The part closes the top of a grinder's box column, 880 mm wide and 740 mm deep outside, with 20 mm walls; the front wall stands 30 mm back from the side walls' front edges. The whole machine, 3500 kg, is lifted by four high-tensile M16 eye bolts, grade 8, with 24 mm of thread in this part, and with uneven slings two diagonal eyes may take it all. For service a spindle unit with a 230 mm flange is hoisted straight up through it, on the centreline and 175 mm behind the front edges, between two upright ribs whose inner faces stand 150 mm either side of the centreline. In normal use that way out must be shut against abrasive dust. Yearly need: 40.

Lifting sets the thickness. Two eyes may carry 3500 x 9.81 / 2 = 17.2 kN each, so I want the whole 24 mm of thread engaged, and 25 mm plate gives that. Through 20 mm plate the bolts would stand out 4 mm below, and the front pair would meet the top edge of the front wall.

17.2 kN is 1750 kg on one eye. An ordinary M16 eye bolt to DIN 580 is rated for only 700 kg, so none may take the place of the high-tensile ones. Grade 8 alone doesn't settle the load, which differs from maker to maker: each eye must be marked for at least 1750 kg in upright pull. The slings must hang upright from a spreader frame: leaning 30° they would pull with 19.8 kN, and partly sideways, where an eye bolt bears far less.

The eyes stand 385 mm either side of the centreline, only 35 mm from the side walls' inner faces, so the plate has little lever to bend over.

The opening for the spindle unit is 244 mm square. It clears the 230 mm flange by 7 mm all round and stays 28 mm inside the ribs. Four M6 threads round it hold a hatch.

I cut the plate by laser from S235 and weld it to the walls. It is drilled and tapped on the portal mill once the column is relieved. The front pair of eye holes lies partly over the front wall, so there the drill runs on 10 mm into the wall's top edge and the tap follows it; stopped at the plate's underside, the tap would leave the last threads unfinished and the eyes would not seat on their collars.

The part in CadQuery (millimetres):

```python
"""Top plate."""

import cadquery as cq

COL_X = 440
COL_Y = 740
COL_Z = 2600
TOP_T = 25
TOP_Z = COL_Z - TOP_T
EYE_X, EYE_YS = 385, (46, 680)
WHEEL_Y = 175
PITCH = {3: 0.5, 4: 0.7, 5: 0.8, 6: 1, 8: 1.25, 10: 1.5, 12: 1.75, 16: 2}

TOP_HATCH, TOP_HATCH_T, TOP_MOUTH = 300, 3, 244
SCREW_D, SCREW_LENGTH = 6, 12
SCREW_SPACING = TOP_HATCH - 2 * 12
TAP_DEPTH = SCREW_LENGTH - TOP_HATCH_T + 3 * PITCH[SCREW_D]
EYES = [(x, y) for x in (-EYE_X, EYE_X) for y in EYE_YS]

mouth = (
    cq.Workplane("XY", origin=(0, WHEEL_Y, TOP_Z))
    .rect(TOP_MOUTH, TOP_MOUTH)
    .extrude(TOP_T)
    .edges("|Z")
    .fillet(25)
)

result = (
    cq.Workplane("XY", origin=(0, 0, TOP_Z))
    .box(2 * COL_X, COL_Y, TOP_T, centered=(True, False, False))
    .faces(">Z")
    .workplane(origin=(0, 0, COL_Z))
    .pushPoints(EYES)
    .hole(16)
    .cut(mouth)
    .faces(">Z")
    .workplane(origin=(0, WHEEL_Y, COL_Z))
    .rarray(SCREW_SPACING, SCREW_SPACING, 2, 2)
    .hole(SCREW_D, TAP_DEPTH)
)
```
